- Floor and frame of a benchtop spin coater; 100 a year.
- Datum: spindle axis; x right, y rearward.
- Cabinet above: x ±175, y −277 to 173. M4 nuts at x ±163, y −245, −75, 86, 141, up to 1 mm off.
- Spindle tower, 3.5 kg: M6-threaded posts at (±48, ±48). 22 N turns at 100 Hz, 261 mm up.
- Stiffening bars, 300 × 12 × 12, below y −75 and 86.
- Rubber feet, 30 mm across, M5: x ±130, y −232, 128.
- M4 mounts: (64, 69.5/144.5), (88, −20/66), (141, 96/140), (−47/−19, 76), (37/53, −108), (22/106, −185).
- M4 earth studs: (120, 100), (100, 100), (110, 140), (20, −250).
- Control board, on M3 standoffs with 6 mm studs: x −135/−5, y −240/−150.
- Power supply, threaded M3: x −139/−77, y −62/12.
- Servo drive above x 108–148, y −56 to 79 draws air from below.

Everything heavy stands on this plate, and many small units need a thread in it. I choose 4 mm S235: an M4 thread gets 5.7 turns and an M5 thread 5, so those mounts need no nuts underneath. Steel also lets the two stiffening bars be welded on, and they supply the bending stiffness that a flat 4 mm sheet lacks.

The plate is 343 × 443 mm, 3.5 mm inside the cabinet's outline all round. Laser cutting places the whole hole pattern in one setting; the threads are tapped afterwards. Zinc plating follows the welding, so the seams are covered too.

The eight cabinet holes are 6.6 mm for M4 screws. That gives 1.3 mm of play each way, enough for nuts that lie 1 mm off. The post holes are 6.6 mm for M6. Nine slots of 40 × 5 mm under the servo drive open about 1,750 mm² for its cooling air.

One control board hole, at (−135, −240), lies only 9.4 mm from a foot's centre, so the foot covers it from below. The standoff's 6 mm stud would come 2 mm out of the plate there and press into the rubber. So I have that one stud cut to 4 mm, flush with the plate's underside, before it is screwed in; it still gets 8 turns.

The model, in CadQuery:

```python
"""Base plate."""

import cadquery as cq

CLEAR = {3: 3.4, 4: 4.5, 5: 5.5, 6: 6.6}  # clearance holes
WIDTH = 350
DECK_L = 346
SLOPE_RUN = 104
CABINET_SCREW_X, CABINET_SCREW_YS = 163, (-245, -75, 86, 141)
REAR_Y, KNEE_Y = DECK_L / 2, -DECK_L / 2
FRONT_Y = KNEE_Y - SLOPE_RUN
BASE_T, BASE_INSET = 4, 3.5
FEET = [(x, y) for x in (-130, 130) for y in (-232, 128)]
VENT_L, VENT_W, VENT_PITCH = 40, 5, 12
BASE_VENTS, BASE_VENT_Y = 9, 15
BASE_STUDS = [(120, 100), (100, 100), (110, 140), (20, -250)]  # one for each earth wire: inlet, filter, cabinet, terminals
POST_PITCH = 96
BRACKET_SCREW_OUT = 16
VACUUM_X = -33
VACUUM_Y = 92
VACUUM_SCREWS = 28
DRIVE_BRACKET_AT = (97, 82)
DRIVE_BRACKET_W = 56
DRIVE_BRACKET_T = 3
DRIVE_SCREW_OUT = 12
FRONT_FOOT_SCREWS = (-16, -102)
REAR_FOOT_SCREWS = (14, 58)
DRIVE_X = 31
SUPPLY_AT = (-108, -25)
SUPPLY_HOLES = (74, 62)
FILTER_AT = (64, 107)
FILTER_HOLES = 75
BOARD_AT = (-70, -195)
BOARD_HOLES = (130, 90)
RAIL_AT = (64, -185)
RAIL_SCREWS = 84
STAY_AT = (45, -124)
STAY_SCREWS = 16


def corners(across, along, at=(0, 0)):
    return [(at[0] + i * across / 2, at[1] + j * along / 2) for i in (-1, 1) for j in (-1, 1)]


def pair(across, at=(0, 0)):
    return [(at[0] + i * across / 2, at[1]) for i in (-1, 1)]


POSTS = corners(POST_PITCH, POST_PITCH)
CABINET_SCREWS = [(side * CABINET_SCREW_X, y) for side in (-1, 1) for y in CABINET_SCREW_YS]
SUPPLY_SCREWS = corners(*SUPPLY_HOLES[::-1], SUPPLY_AT)
BOARD_SCREWS = corners(*BOARD_HOLES, BOARD_AT)
FILTER_SCREWS = [(FILTER_AT[0], FILTER_AT[1] + side * FILTER_HOLES / 2) for side in (-1, 1)]
VACUUM_FOOT_SCREWS = pair(VACUUM_SCREWS, (VACUUM_X, VACUUM_Y - BRACKET_SCREW_OUT))
DRIVE_FOOT_HOLES = [(web - DRIVE_SCREW_OUT, y) for web, ys in ((DRIVE_BRACKET_T, FRONT_FOOT_SCREWS), (DRIVE_BRACKET_W, REAR_FOOT_SCREWS)) for y in ys]
DRIVE_FOOT_SCREWS = [(DRIVE_BRACKET_AT[0] + x, DRIVE_BRACKET_AT[1] + y) for x, y in DRIVE_FOOT_HOLES]
BRACKET_SCREWS = [*VACUUM_FOOT_SCREWS, *pair(STAY_SCREWS, (STAY_AT[0], STAY_AT[1] + BRACKET_SCREW_OUT))]

# air inlet under the servo drive
vents = (
    cq.Workplane("XY", origin=(DRIVE_BRACKET_AT[0] + DRIVE_X, BASE_VENT_Y, 0))
    .rarray(1, VENT_PITCH, 1, BASE_VENTS)
    .slot2D(VENT_L, VENT_W)
    .extrude(BASE_T)
)

plate = (
    cq.Workplane("XY", origin=(0, (REAR_Y + FRONT_Y) / 2, 0))
    .box(WIDTH - 2 * BASE_INSET, REAR_Y - FRONT_Y - 2 * BASE_INSET, BASE_T, centered=(True, True, False))
    .edges("|Z")
    .fillet(5)
    .cut(vents)
)

result = (
    plate.faces(">Z")
    .workplane(origin=(0, 0, 0))
    .pushPoints(POSTS)
    .hole(CLEAR[6])
    .pushPoints(CABINET_SCREWS)
    .hole(CLEAR[6])  # wide, as the cabinet's nuts lie up to 1 mm off
    .pushPoints(SUPPLY_SCREWS)
    .hole(CLEAR[3])
    .pushPoints(FEET)
    .hole(5)
    .pushPoints([*BASE_STUDS, *BRACKET_SCREWS, *DRIVE_FOOT_SCREWS, *FILTER_SCREWS, *pair(RAIL_SCREWS, RAIL_AT)])
    .hole(4)
    .pushPoints(BOARD_SCREWS)  # the front left standoff's stud is cut to 4 mm, as a foot lies under it
    .hole(3)
)
```
